This part carries and cools the light under a show drone: 12 W steady, 24 W in flashes, in rain and rotor wash. Measure downward from the hull's flat underside, on the hub's axis.

- Hull: a 34 mm opening. Four M2 studs at 21.6 mm radius, the first 22.5° from the nose toward the drone's left, reach 3.4 mm down and pull the part up.
- Light board: 54 mm across, with a 0.3 mm thermal pad on its back. The pad's face is at 8 mm. M2 screws on the same four axes reach 3.7 mm above that face.
- Diffuser: its 70 mm rim meets the part at 7 mm. Four M1.6 screws at 32.5 mm radius, 45° from the nose, reach 4 mm above the joint.
- A six-wire lead passes up the middle.

Both joints must keep rain out, with O-rings of 58 mm bore and 1 mm cord. A landing funnel limits the width to 71.6 mm at the diffuser joint. Yearly need: 30,000.

The heat must leave the board over most of its back and flow outward to moving air. I make a shallow cup in die-cast A380, which forms thin fins at this volume. Its floor is 1.5 mm thick, with an 18 mm opening for the lead. The face under the thermal pad is milled flat after casting.

Outside the drum stand 5 mm high fins on a 56-fold pitch, 1.5 mm thick at the foot. They have 2° of draft, and the gaps are about 2 mm. Four wider pads interrupt them for the M1.6 threads. The pads' outer corners stand at 34.8 mm radius, 0.1 mm inside the rim's drafted edge, which leaves at least 1.1 mm of metal outside the threads. Pads set 0.2 mm further out would overhang that edge by 0.1 mm and lock in the die.

Four posts join floor and hull, 8 mm long overall. Each is tapped M2 right through, so the stud enters from above and the board's screw from below, with 0.9 mm between their ends.

A shoulder 0.8 mm below the hull squeezes the upper O-ring by a fifth. The step round the board's face centres the lower one. The rim is 70 mm across and clears the funnel by 0.8 mm a side.

The part in build123d (millimetres):

```python
"""Heat sink."""

from functools import cache
from math import hypot, radians, tan
from build123d import *

DRAFT = 1
WALL = 1.2
DIAGONALS = (45, 135, 225, 315)
HUB_BOTTOM = -25
STACK_R = hypot(30.5, 30.5) / 2
STACK_ANGLE = 22.5
SINK_R, SINK_BOTTOM, SINK_DRUM, SINK_FINS, SINK_FIN, LAMP_SEAT, SINK_OPENING = 35, -32, 30.3, 56, 1.5, -33, 18
DIFFUSER_SCREW_R = 32.5
DIFFUSER_THREAD = 1.6
LAMP_SEAL = 58
SEAL_ROOM = 0.8


def lean(height, draft=DRAFT):
    return abs(height) * tan(radians(draft))


def turned(*profile):
    """A profile of (radius, z) revolved about z."""
    with BuildPart() as solid:
        with BuildSketch(Plane.XZ):
            Polygon(*profile, align=None)
        revolve(axis=Axis.Z)
    return solid.part


def peg(d, start, end, draft=DRAFT):
    """A boss or core pin, d across at z = start, that narrows toward z = end."""
    return turned((0, start), (d / 2, start), (d / 2 - lean(end - start, draft), end), (0, end))


def block(width, length, start, end, draft=DRAFT, corner=0):
    """A rib, pad or pocket, width x length at z = start, that narrows toward z = end."""
    with BuildPart() as solid:
        for z, less in sorted([(start, 0), (end, lean(end - start, draft))]) if draft else [(start, 0)]:
            with BuildSketch(Plane.XY.offset(z)):
                if corner:
                    RectangleRounded(width - 2 * less, length - 2 * less, corner - less)
                else:
                    Rectangle(width - 2 * less, length - 2 * less)
        if draft:
            loft(ruled=True)
        else:
            extrude(amount=end - start)
    return solid.part


def around(angles, *places):
    """Each place, turned about z to each of the angles."""
    return [Rot(0, 0, angle) * place for angle in angles for place in places]


def stack_posts(z, tilt=0):
    return around([STACK_ANGLE + 90 * k for k in range(4)], Pos(STACK_R, 0, z) * Rot(tilt, 0, 0))


@cache
def make_heat_sink(stock=0.0):
    """The ribbed collar; with stock, as it is cast.

    z points up from 25 mm above the hull's underside, which is at z = -25; x points to the nose and y to the drone's left.
    """
    seal, shoulder, flange, floor = LAMP_SEAL / 2, HUB_BOTTOM - SEAL_ROOM, SINK_BOTTOM + WALL, LAMP_SEAT + 1.5
    with BuildPart() as sink:
        add(turned((SINK_OPENING / 2, LAMP_SEAT - stock), (seal - 0.3, LAMP_SEAT - stock), (seal, SINK_BOTTOM), (SINK_R, SINK_BOTTOM), (SINK_R - 0.1, flange),
                   (SINK_DRUM + 0.2, flange), (SINK_DRUM, shoulder), (seal, shoulder), (seal - 0.1, HUB_BOTTOM), (seal - 1.2, HUB_BOTTOM),
                   (seal - 1.5, floor + 0.8), (seal - 2.3, floor), (SINK_OPENING / 2 + 0.2, floor)))
        with PolarLocations(SINK_R - 2.6, SINK_FINS, DIAGONALS[0]):
            add(block(4.9, SINK_FIN, flange, shoulder, 2))
        with PolarLocations(DIFFUSER_SCREW_R - 0.3, 4, DIAGONALS[0]):  # keeps the pads' corners inside the rim's drafted edge
            add(block(4.8, 7.4, flange, shoulder, 2))
        with Locations(*stack_posts(0)):
            add(peg(5.4, floor, HUB_BOTTOM, 3))
        if not stock:
            with Locations(*stack_posts(0)):
                Hole(1)
            with PolarLocations(DIFFUSER_SCREW_R, 4, DIAGONALS[0]):
                Hole(DIFFUSER_THREAD / 2)
    return sink.part


result = make_heat_sink()
```
